- Closing disc of a compressor's minimum pressure valve. It also acts as check valve: when the vessel is vented, it must return to its seat although the piston behind it stays back.
- Distances run from the seat toward the piston. The seat is a flat aluminium ring, 23 to 32 mm across. The disc is fitted through a 32 mm bore.
- Piston: its nose, 18 mm across, presses on the disc's back at 5, with 228 N as the disc lifts. It has an 8 mm hole, 23 deep, for guidance, and moves back 7 mm.
- Light spring, 5 mm across: between this part at 9 and the hole's floor at 28.
- A rubber bead is bonded into the sealing face on a 26 mm circle: 3 mm wide at its foot, 2 high, to be squeezed to 1.6.
- Reverse pressure up to 11.5 bar; humid air, 115 °C.
- 800 a year.

The shutter must seal, and follow its seat for 7 mm without the piston. That gives a disc with a guide stem, turned from 303 stainless steel because the air is humid.

The disc is 31 mm across, so it passes the 32 mm bore. The bead's groove is 1.6 mm deep. Once the rubber is squeezed from 2 to 1.6 mm, the metal rim outside the groove lands and takes the rest. Reverse pressure gives 1.15 × π × 13² = 611 N, or 6.5 MPa on this 1 mm rim.

The stem is 7.92 mm in the 8 mm hole and 17 long, so 10 mm stay guided when the shutter has slid out by 7. A 5.5 mm bore in its end houses the light spring.

A relief at the stem's root, 1.5 mm wide, leaves no radius there, so the piston's nose lies flat on the disc. The stem is turned first and the sealing face is cut true to it.

CAD program (CadQuery, mm):

```python
"""Check shutter. Slides out of the piston and back onto the seat when the network would feed the vented vessel."""

import cadquery as cq

VALVE_SEAT_Y = -140
SHUTTER_T = 5
SHUTTER_STEM_D = 7.92
SHUTTER_BEAD_R = 13
BEAD_GROOVE = (3, 1.6)
CHECK_SPRING_YS = (VALVE_SEAT_Y - 9, VALVE_SEAT_Y - 28)


def bead_groove(radius, way):
    """In a valve's face at z = 0, whose metal lies that way along z."""
    width, depth = BEAD_GROOVE
    return cq.Workplane("XY").circle(radius + width / 2).circle(radius - width / 2).extrude(way * depth)


tip = SHUTTER_T + 17
stem = (
    cq.Workplane("XY", origin=(0, 0, SHUTTER_T))
    .circle(SHUTTER_STEM_D / 2)
    .extrude(tip - SHUTTER_T)
    .faces(">Z")
    .edges()
    .chamfer(0.3)
)
undercut = cq.Workplane("XY", origin=(0, 0, SHUTTER_T)).circle(4).circle(3.6).extrude(1.5)
spring_floor = VALVE_SEAT_Y - CHECK_SPRING_YS[0]
spring_bore = cq.Workplane("XY", origin=(0, 0, spring_floor)).circle(5.5 / 2).extrude(tip - spring_floor)

shutter = (
    cq.Workplane("XY")
    .circle(15.5)
    .extrude(SHUTTER_T)
    .faces(">Z")
    .edges()
    .chamfer(2)
    .union(stem)
    .cut(bead_groove(SHUTTER_BEAD_R, 1))
    .cut(undercut)
    .cut(spring_bore)
)

result = shutter
```
